Design the stator iron of a two-phase stepping motor with 1.8 degree steps; 20,000 a year. Datum: the motor's axis and the iron's front face.

- Rotor: 49.8 mm across, 50 teeth, from 1.75 to 43.75 mm. Radial gap 0.1 mm.
- End bells: they butt on both ends, 45.5 mm apart, and centre by spigots 82.49 mm across and 1.3 mm long.
- Four M4 tie screws run through at (-24, 38.5) mm and its three quarter turns.
- Eight coils, each 8.7 mm deep radially and 5.7 mm thick beside its pole. Insulators take another 1 mm at the slot's bottom, and insulation 0.3 mm on the slot's walls. The winding needle is 1.8 mm thick.
- Room: an 86 mm square. Mounting screws with 10 mm heads pass its corners on a 69.6 mm square.

The iron is also the motor's outer skin and carries a brake's 7 Nm between the bells.

The flux alternates, so the iron is 91 stamped sheets of 0.5 mm electrical steel, welded along the four corner recesses. All share one outer outline; the three at each end are open frames without poles.

Eight poles with six teeth each, on the rotor's 7.2 degree pitch, make neighbouring poles stand a quarter pitch apart, which gives the 1.8 degree step. The slots run from radius 29 to 39: 8.7 mm of coil, 1 mm of insulator and 0.3 mm of insulation. Gaps of 2.6 mm between the poles let the needle through.

Each pole is 8 mm wide and its flux splits two ways, so the yoke needs about 4 mm; it has that at the flats. The corners are recessed at 6 mm radius round the mounting screws.

Both ends have a register 82.5 mm across and 1.5 mm deep. The spigots stop 0.2 mm short of its floor, so the bells seat on the end faces. Bore and registers are ground in one holding, because a 0.1 mm gap leaves little for errors of centring.

The part in build123d (millimetres):

```python
"""Stator stack. 91 laminations, welded along the four corner recesses; the slots are insulated with epoxy."""

from build123d import *

FRAME = 86
HALF = FRAME / 2
STACK_L = 45.5
MOUNT_PITCH = 69.6
RECESS_R, LOBE_R = 6, 3.5
LOBE = MOUNT_PITCH / 2 - RECESS_R
BEAD_AT, BEAD_R = 42.5, 1.6
TIE_X, TIE_Y = -24, 38.5
M4_CLEAR = 4.5
REGISTER_D, REGISTER_H = 82.5, 1.5
BORE = 50
TEETH = 50
TOOTH_W = 1.3
TOOTH_H = 1.2
POLES, POLE_TEETH, POLE_W, SHOE_R, YOKE_R, NEEDLE_GAP = 8, 6, 8, 29, 39, 2.6
POLE_START = 180 / POLES
UP = (Align.CENTER, Align.CENTER, Align.MIN)
OUTWARD = (Align.MIN, Align.CENTER)
CUT = Mode.SUBTRACT
QUARTERS = [Rot(0, 0, a) for a in range(0, 360, 90)]
TIES = [turn * Pos(TIE_X, TIE_Y) for turn in QUARTERS]


def outline(inset=0, beads=False):
    """The body's section: a square, recessed round each mounting screw."""
    with BuildSketch() as section:
        with PolarLocations(0, 2, angular_range=180):
            Rectangle(FRAME - 2 * inset, 2 * (LOBE - inset))
        fillet(section.vertices().sort_by_distance((0, 0, 0))[:4], RECESS_R + inset)
        fillet(section.vertices().sort_by_distance((0, 0, 0))[-8:], LOBE_R - inset)
        if beads:
            with PolarLocations(BEAD_AT, 4, 45):
                Circle(BEAD_R)
    return section.sketch


def slots(inset=0):
    """The eight winding slots."""
    with BuildSketch() as shape:
        Circle(YOKE_R - inset)
        Circle(SHOE_R + inset, mode=CUT)
        with PolarLocations(0, POLES, POLE_START):
            Rectangle(HALF, POLE_W + 2 * inset, align=OUTWARD, mode=CUT)
    return shape.sketch


def needle_gaps(width=NEEDLE_GAP):
    with BuildSketch() as shape:
        with PolarLocations(BORE / 2 - 1, POLES):
            Rectangle(8, width, align=OUTWARD)
    return shape.sketch


stock = 0

teeth = [Rot(0, 0, (k - (POLE_TEETH - 1) / 2) * 360 / TEETH) * Pos(BORE / 2 - 1, 0) for k in range(POLE_TEETH)]
with BuildPart() as stack:  # drawn solid, without the lines between its sheets
    with BuildSketch():
        add(outline(beads=True))
        Circle(BORE / 2 + TOOTH_H, mode=CUT)
        with PolarLocations(0, POLES, POLE_START), Locations(teeth):
            Rectangle(TOOTH_H + 2, TOOTH_W, align=OUTWARD)
        Circle(BORE / 2 - stock, mode=CUT)
        add(slots(), mode=CUT)
        add(needle_gaps(), mode=CUT)
        with Locations(TIES):
            Circle(M4_CLEAR / 2, mode=CUT)
    extrude(amount=STACK_L)
    with Locations((0, 0, 0), (0, 0, STACK_L - REGISTER_H)):
        Cylinder(REGISTER_D / 2 - stock, REGISTER_H, align=UP, mode=CUT)

result = stack.part
```
